Design the forward end of a drone's dry housing, through which the camera looks. Datum: centre of the cap's outer face, z to sea, y up, x to port, in mm.

- Pressure 1 MPa, sea water; 1,000 a year.
- Tube: 110 outside, end at z -4. Bore 105.4 for 6.3, then 104 to 23 deep. Radial 3.3 holes at z -7.7, at 35, 145, 215 and 325 degrees. Two O-rings, 100 x 2.5.
- Camera: bolted from inside, flange face at z -13, M3 at (±25.5, ±25.5); lens 31 across, reaching 62 forward.
- Glass 42.6 x 5, O-ring 37.5 x 2, held by an M44 x 1 ring.
- Sensor board inside: M3 at (±8, 38).
- Through fittings with 13 mm studs: M8 x 1 at (±19, 35.5) and (38, 0); M10 x 1.5 at (-38, 0).
- Thruster frame: M5 at (±18, -27.5), passing 250 N that acts 149 to one side.

The lens ends 49 mm ahead of the face, so the cap grows a snout 53 mm long, and the glass stands 4 mm clear of the lens. Plug, plate and snout are turned from one piece of 6061-T6, which leaves no joint between them to seal.

The plate is 13 mm thick. As a plain disc over the 92 mm hollow it sees only 1.24 x (46/13)² = 16 MPa, so even a few times that round the snout's bore is safe. The threads set the thickness: an 8 mm blind hole from the wet side leaves 5 mm of metal.

The plug is 103.86 mm in the 104 mm seat. Its two grooves have a 100 mm floor, which squeezes the O-rings by a fifth. A 105.2 mm collar carries the radial threads outside the seals, so those screws need no sealing of their own.

At the snout's tip the glass rests on a land. The O-ring lies round it in a step 1.5 mm deep, squeezed by a quarter. The 33 mm bore gives the lens 1 mm all round.

The model, in FreeCAD:

```python
"""Front cap."""

import math
import FreeCAD as App
import Part
from FreeCAD import Vector

UP = Vector(0, 0, 1)
DOWN = Vector(0, 0, -1)
SIDES = (-1, 1)
POD_Z = 83
POD_SPLIT = -33  # the thruster pods' seam, from their centre; the height of the thruster frame follows from it
BRACKET_UNDER = POD_SPLIT - 2.5
CRADLE_T = 10
CRADLE_Z = POD_Z + BRACKET_UNDER
CRADLE_BOLTS = (-18, 18)
CRADLE_BOLT_Z = CRADLE_Z - CRADLE_T / 2
AXIS_Z = 70
TUBE_D = 110
SEAT_D = 104
COLLAR_D = 105.2
COLLAR_L = 6
CAP_FLANGE, CAP_PLATE, CAP_PLUG, CAP_HOLLOW, CAP_FIT, CAP_TAP = 4, 13, 21, 92, 0.14, 8  # every wet blind hole keeps 3.5 or more of metal to the dry side
GROOVE_D = 100
GROOVE_W = 3.3
GROOVES = (12.6, 18.2)
CAP_SCREW_AT, CAP_SCREWS, CAP_SCREW_DEPTH = 7.7, (35, 145, 215, 325), 7
SMALL_FITTING = dict(stud=8, pitch=1, flats=11, nose=8, height=12)  # M8 x 1 circular connector, or a penetrator
MOTOR_FITTING = dict(stud=10, pitch=1.5, flats=14, nose=12, height=13)  # M12 x 1 power connector
LAMP_PORTS, DEPTH_PORT, VALVE_PORT = [(side * 19, 35.5) for side in SIDES], (38, 0), (-38, 0)  # in the front cap
CAMERA_BOLTS = 51
SENSOR_Z = 35
SENSOR_HOLES = [(side * 8, 3) for side in SIDES]
SNOUT_D = 44
SNOUT_BORE = 33
SNOUT_L = 53
SNOUT_LAND = 37.5
WINDOW_CORD = 2


def peg(at, d, length, way=UP):
    """A round core pin: d across, from its start along its way."""
    return Part.makeCylinder(d / 2, length, at, way)


def turned(profile):
    """A profile of radius and height, revolved about z."""
    points = [Vector(r, 0, z) for r, z in profile]
    face = Part.Face(Part.makePolygon(points + points[:1]))
    return face.revolve(Vector(0, 0, 0), UP, 360)


def radial_ways():
    return [Vector(math.cos(a), math.sin(a), 0) for a in map(math.radians, CAP_SCREWS)]


def plug_profile():
    """A cap from the rim of its face inward, round the plug with its two O-ring grooves, to the floor. Its face is z = 0 and the sea is above."""
    flange, plug, groove, tip = TUBE_D / 2, (SEAT_D - CAP_FIT) / 2, GROOVE_D / 2, -CAP_FLANGE - CAP_PLUG
    profile = [(flange - 0.5, 0), (flange, -0.5), (flange, -CAP_FLANGE), (COLLAR_D / 2, -CAP_FLANGE), (COLLAR_D / 2, -CAP_FLANGE - COLLAR_L), (plug, -CAP_FLANGE - COLLAR_L)]
    for at in GROOVES:
        profile += [(plug, -at), (groove, -at), (groove, -at - GROOVE_W), (plug, -at - GROOVE_W)]
    return [*profile, (plug, tip + 1.2), (plug - 0.5, tip), (CAP_HOLLOW / 2 + 0.5, tip), (CAP_HOLLOW / 2, tip + 0.5), (CAP_HOLLOW / 2, -CAP_PLATE)]


def cap_holes():
    """What both caps have: two M5 for the cradle and four radial M3 for the tube, outside the seals."""
    radial = [peg(way * (COLLAR_D / 2 - CAP_SCREW_DEPTH) + Vector(0, 0, -CAP_SCREW_AT), 3, CAP_SCREW_DEPTH + 1, way) for way in radial_ways()]
    return radial + [peg(Vector(y, CRADLE_BOLT_Z - AXIS_Z, 0), 5, CAP_TAP, DOWN) for y in CRADLE_BOLTS]


def cap_ports():
    """The tapped holes through the cap, by their thread."""
    return {SMALL_FITTING["stud"]: [*LAMP_PORTS, DEPTH_PORT], MOTOR_FITTING["stud"]: [VALVE_PORT]}


def port_holes():
    return [peg(Vector(x, y, 0), size, CAP_PLATE, DOWN) for size, ports in cap_ports().items() for x, y in ports]


def camera_bolts():
    return [(i * CAMERA_BOLTS / 2, j * CAMERA_BOLTS / 2) for i in SIDES for j in SIDES]


def sensor_pillars():
    return [(x, SENSOR_Z + y) for x, y in SENSOR_HOLES]


def nose_profile(thread, land, bore, top, cord):
    """The end of a snout or lamp, from the bore outward: a land for the glass, a step for its O-ring, the thread's chamfer."""
    step = top - 0.75 * cord
    return [(bore / 2, top), (land / 2, top), (land / 2, step), (thread / 2 - 0.6, step), (thread / 2, step - 0.6)]


cap = turned([*nose_profile(SNOUT_D, SNOUT_LAND, SNOUT_BORE, SNOUT_L, WINDOW_CORD), (SNOUT_D / 2, 0), *plug_profile(), (SNOUT_BORE / 2, -CAP_PLATE)])
cap = cap.cut(cap_holes() + port_holes())
cap = cap.cut([peg(Vector(x, y, -CAP_PLATE), 3, CAP_TAP) for x, y in camera_bolts() + sensor_pillars()])

result = cap
Part.show(result)
```
